A floor-standing robot runs on a long beam made of two steel tubes side by side. This part joins the tubes at six places, mostly in line with the sides of the outriggers that carry the feet.

- Tubes: 100 wide, 350 high, wall 4 mm, S235, inner faces 480 mm apart, tops level.
- Nothing may stand above or below the tubes, because decks close the top.
- Load: a foot's reaction puts about 4 kN m of bending, about the beam's long axis, into each part.
- The part must also keep the two tubes from racking.
- The whole robot has a mass limit, so weight counts.
- Indoor factory hall.
- 72 a year.

The tie has to pass 4 kN m from tube to tube and keep the section square, with little weight. A flat plate of S235, 480 x 350 x 5 mm, fills the gap exactly and welds to the webs of both tubes. It is laser-cut, so a window costs only cutting time.

The bending travels mainly in the top and bottom edges, so the middle can go. The window is 390 x 240 mm and leaves strips 55 high above and below, and 45 wide at the sides. With 295 mm between the strips' centres, each carries 4,000,000 / 295 = 13.6 kN. Over 55 x 5 mm that is 49 MPa.

Racking bends the frame that is left hardest at its corners, so they have a 60 mm radius. The window takes the tie from 6.6 to 3.0 kg, which saves 21 kg a robot.

The model, in build123d:

```python
"""Beam tie."""

from build123d import *

BEAM_W = 680
TUBE_W = 100
TUBE_H = 350
TIE_T = 5
TIE_WINDOW = (390, 240, 60)
CUT = Mode.SUBTRACT


def slab(w, h, r, z0, z1, x=0, y=0, mode=Mode.ADD):
    with BuildSketch(Plane.XY.offset(z0)) as outline:
        with Locations((x, y)):
            RectangleRounded(w, h, r) if r else Rectangle(w, h)
    extrude(outline.sketch, z1 - z0, mode=mode)


with BuildPart() as p:
    slab(BEAM_W - 2 * TUBE_W, TUBE_H, 0, 0, TIE_T)
    slab(*TIE_WINDOW, 0, TIE_T, mode=CUT)

result = p.part
```
